Beginners swap the battery of a mini quadcopter by hand, so its soft cell travels in a hard case, of which this is the lower part; 200,000 a year. In mm from the ground under the craft's middle, tail toward +y, the case slides in from the tail through a bay 23.4 wide, between rails at z 8.75 and a roof at z 18.7, as far as y −11; keys cut the bay's lower corners from (x ±10.2, z 8.8) to (±11.5, 10.1), so that only a case the right way up passes. The craft's belly, with its underside at z 7.5, ends at y 35.7. Inside go a cell 20 × 33 × 6.5 on a 0.5 pad and a socket 6.4 × 3.4 × 4.5 with a 4.8 wide neck, centred at x −2.2, z 15.8 in the front, which is pushed rearward at each insertion; a lid closes it at z 17.5 with 3 wide hooks at y −7 and 33.5 that catch at z 12.4, and its 6.6 wide latch dips 1.2 at the tail.

The bay leaves little to spare, so I make the case 23 mm wide with 1.1 mm walls. That gives about 20.7 mm for the 20 mm cell, and 7.6 mm of height for cell and pad. The lower edges carry 1.6 mm bevels, which clear the keys by 0.2 mm; turned over, the lid's edges hit them.

A notch in the front wall takes the socket's neck. Two ribs carry the socket and stand behind it, so each insertion pushes on plastic and not on the cell's leads. At the tail a second notch, 1.6 mm deep, gives the latch room to dip. A lip 12 mm wide reaches down to z 6.8, where a finger can draw the battery out.

It is injection moulded in ABS, parted on the rim. The windows for the lid's hooks lie in the side walls, so the mould needs a slide on each side.

CAD program (build123d, mm):

```python
"""Battery tray."""

import math
from build123d import *

WALL = 1
RIB_DRAFT = math.tan(math.radians(0.6))
GAP = 0.1  # between neighbouring mouldings
BOW = "bow"  # marks the middle of an arc in an outline
BELLY = 7.5
SLOT = 0.5
PACK_W, PACK_Y, PACK_Z = 23, (-11, 38.4), (8.8, 18.5)
PACK_WALL = 1.1
PACK_FLOOR, PACK_LID = PACK_Z[0] + PACK_WALL, PACK_Z[1] - WALL
PACK_BEVEL = 1.6
PULL_W, PULL_T, PULL_Z = 12, 1.2, BELLY - 0.7  # a lip under the tail for the finger that draws the battery
LATCH_W = 6.6
LATCH_DIP = 1.6
PACK_HOOK_Y, PACK_HOOK_W, PACK_CATCH, PACK_WINDOW_H = (-7, 33.5), 3, 12.5, 1.5
POWER_X = -2.2
POWER_W = 6.4
POWER_H = 3.4
POWER_Z = PACK_LID - POWER_H / 2
POWER_SOCKET_L = 4.5
POWER_NECK_W = 4.8
POWER_BEVEL = 1  # the socket's neck fits the tray one way up


def level(z):
    return Plane.XY.offset(z)


def outline(corners, at=Plane.XY, inset=0):
    """A sketch through anticlockwise corners, moved inward by inset. A third value rounds a corner or bows an edge."""
    points = []
    for before, here, after in zip(corners[-1:] + corners, corners, corners[1:] + corners[:1]):
        a, b = (Vector(p[1] - q[1], q[0] - p[0]).normalized() for p, q in ((before, here), (here, after)))
        points.append(Vector(*here[:2]) + (a + b) * (inset / (1 + a.dot(b))))
    kinds = [corner[2] if len(corner) > 2 else 0 for corner in corners]
    with BuildSketch(at) as sketch:
        with BuildLine():
            for k, point in enumerate(points):
                if kinds[k - 1] == BOW:
                    ThreePointArc(points[k - 2], points[k - 1], point)
                elif kinds[k] != BOW:
                    Line(points[k - 1], point)
        make_face()
        for point, radius in zip(points, kinds):
            if radius and radius != BOW:
                fillet(sketch.vertices().sort_by_distance(point)[0], radius - inset)
    return sketch.sketch


def rectangle(xs, ys):
    (x0, x1), (y0, y1) = sorted(xs), sorted(ys)
    return [(x0, y0), (x1, y0), (x1, y1), (x0, y1)]


def about(middle, width):
    return middle - width / 2, middle + width / 2


def prism(corners, root, tip, inset=0, slope=0):
    """An outline extruded from height root to height tip, narrowing by the slope of its draft."""
    with BuildPart() as body:
        extrude(outline(corners, level(root), inset), tip - root, dir=(0, 0, 1))
        if slope:
            draft(body.faces().sort_by(Axis.Z)[1:-1], level(root), math.copysign(1, tip - root) * math.degrees(math.atan(slope)))
    return body.part


def block(xs, ys, zs):
    return prism(rectangle(xs, ys), *zs)


def rib(xs, ys, root, tip):
    """A drafted rib with these sizes at its tip."""
    return prism(rectangle(xs, ys), tip, root, slope=-RIB_DRAFT)


def across(profile, at, width):
    """A profile on the plane at, extruded to both sides."""
    with BuildPart() as body:
        with BuildSketch(at):
            with BuildLine():
                Polyline(*profile, close=True)
            make_face()
        extrude(amount=width / 2, both=True)
    return body.part


def along(profile, ys):
    """A profile (x, z) that runs fore and aft between two values of y."""
    return across(profile, Plane.XZ.offset(-sum(ys) / 2), abs(ys[1] - ys[0]))


def pack_bevel(side, out=0):
    """What the bevel takes off one lower edge of the battery, or with out all that lies so far beyond the bevel."""
    x, z, leg = PACK_W / 2 + 2, PACK_Z[0] - 2, PACK_BEVEL + 4 - out * math.sqrt(2)
    return along([(side * x, z), (side * (x - leg), z), (side * x, z + leg)], (PACK_Y[0] - 1, PACK_Y[1] + 1))


def pack_outline():
    return [(x, y, 1.5) for x, y in rectangle(about(0, PACK_W), PACK_Y)]


def tray_room():
    return prism(pack_outline(), PACK_LID, PACK_FLOOR, PACK_WALL, RIB_DRAFT) - [pack_bevel(s, -PACK_WALL) for s in (1, -1)]


def power_neck(play=0):
    """The section of the socket's neck, about the middle of its pins."""
    x, z = POWER_NECK_W / 2 + play, POWER_H / 2
    return [(-x, z), (-x, POWER_BEVEL - z), (POWER_BEVEL - x, -z), (x - POWER_BEVEL, -z), (x, POWER_BEVEL - z), (x, z)]


def tray_notches():
    """For the socket's neck in front, and for the latch to dip into behind."""
    socket = along([(POWER_X + x, POWER_Z + z) for x, z in power_neck(GAP / 2)], (PACK_Y[0] - 1, PACK_Y[0] + 2))
    return [socket, block(about(0, LATCH_W + 2 * SLOT), (PACK_Y[1] - 2, PACK_Y[1] + 1), (PACK_LID - LATCH_DIP, PACK_LID))]


back, seat = PACK_Y[0] + POWER_SOCKET_L + 0.05, POWER_Z - POWER_H / 2
with BuildPart() as tray:
    add(prism(pack_outline(), PACK_LID, PACK_Z[0], 0, RIB_DRAFT))
    chamfer(tray.faces().sort_by(Axis.Z)[0].edges(), 0.4)
    add([pack_bevel(s) for s in (1, -1)], mode=Mode.SUBTRACT)
    add(rib(about(0, PULL_W), (PACK_Y[1] - 0.15 - PULL_T, PACK_Y[1] - 0.15), PACK_FLOOR, PULL_Z))
    add(tray_room(), mode=Mode.SUBTRACT)
    add(tray_notches(), mode=Mode.SUBTRACT)
    for y in PACK_HOOK_Y:
        add(block(about(0, PACK_W), about(y, PACK_HOOK_W + 0.2), (PACK_CATCH - PACK_WINDOW_H, PACK_CATCH)), mode=Mode.SUBTRACT)
    # Two ribs carry the socket and take the plug's push
    for s in (1, -1):
        xs = (POWER_X + s * (POWER_W / 2 - WALL), POWER_X + s * POWER_W / 2)
        add(rib(xs, (PACK_Y[0] + PACK_WALL / 2, back + WALL), PACK_FLOOR, seat))
        add(block(xs, (back, back + WALL), (seat, seat + 2.5)))

result = tray.part
```
